A tiller's rotor is put into its 6 mm side plate through an open slot, 26 mm wide, and this piece closes the slot where a chain case has to seal. Distances run along the slot from the rotor's axis. The journal there is 20 mm across and turns. A bearing unit is bolted on the plate's outer face and covers the slot out to 27.5 mm. Its inner ring, 28 mm across, turns with the journal and lies level with that face. The foot of the chain case crosses the slot between 43 and 49 mm, with an ear 14 mm wide out to 59 mm, on a flat rubber gasket, and needs an M4 screw at 52 mm, in the slot's middle. A disc's screw heads turn 8 mm inside the plate. The piece sees dust and wash water, carries only that screw's pull, and must come out with the rotor. 60 a year.

The gasket needs a level face across the slot, so the filler has the side plate's own thickness, 6 mm. It is laser cut from aluminium 5052. Nothing stands out on the inside, where the disc turns.

It is 25.6 mm wide, which lets it slide in along the slot with 0.2 mm on each side. It runs from 17 to 62 mm and is 45 mm long. The inner end clears the journal by 7 mm, and the outer end reaches 3 mm past the case's foot.

The bearing's turning ring, which ends at 14 mm, sets the inner end. A filler that began at 13 mm would clear the journal, but reach 1 mm under the ring with no gap between the faces, and rub on it. At 17 mm it is 3 mm clear of the ring, and the bearing unit's housing still covers its end.

The filler doesn't seal the slot by itself. Between the bearing unit and the case's foot, the 0.2 mm gap on each side would be open for about 19 mm from the rotor's side into the chain case. So before the gasket goes on, both sides and the joint along the bearing unit's edge get a bead of neutral-cure silicone sealant, which doesn't attack aluminium, wiped level; it is cut when the rotor comes out, and laid afresh when the rotor goes back.

The case's screw goes into an M4 thread in the filler itself; six millimetres give it one and a half diameters, and no loose nut is needed behind the plate. The screw pulls the filler outward. It then bears on the gasket at one end and, over about 10 mm, on the back of the bearing unit's housing at the other, so it cannot tilt out of the slot.

The model, in build123d:

```python
"""Slot filler. It shuts the rotor's slot behind the chain case."""

from build123d import *

PLATE_T = 6
JOURNAL_SLOT = 26
CASE_EAR = 52
FILLER_START = 17  # 3 clear of the bearing's turning ring, which is 28 across
filler_hole = Pos(0, CASE_EAR, 0)


def drill(places, d, depth, home=Location()):
    """Holes at the places, as deep to either side; home is where the piece stands."""
    with Locations(*(home.inverse() * p for p in places)):
        Cylinder(d / 2, 2 * depth, mode=Mode.SUBTRACT)


with BuildPart() as filler:
    with BuildSketch():
        with Locations((0, FILLER_START)):
            RectangleRounded(JOURNAL_SLOT - 0.4, CASE_EAR + 10 - FILLER_START, 2, align=(Align.CENTER, Align.MIN))
    extrude(amount=PLATE_T)
    drill([filler_hole], 4, PLATE_T + 1)  # M4

result = filler.part
```
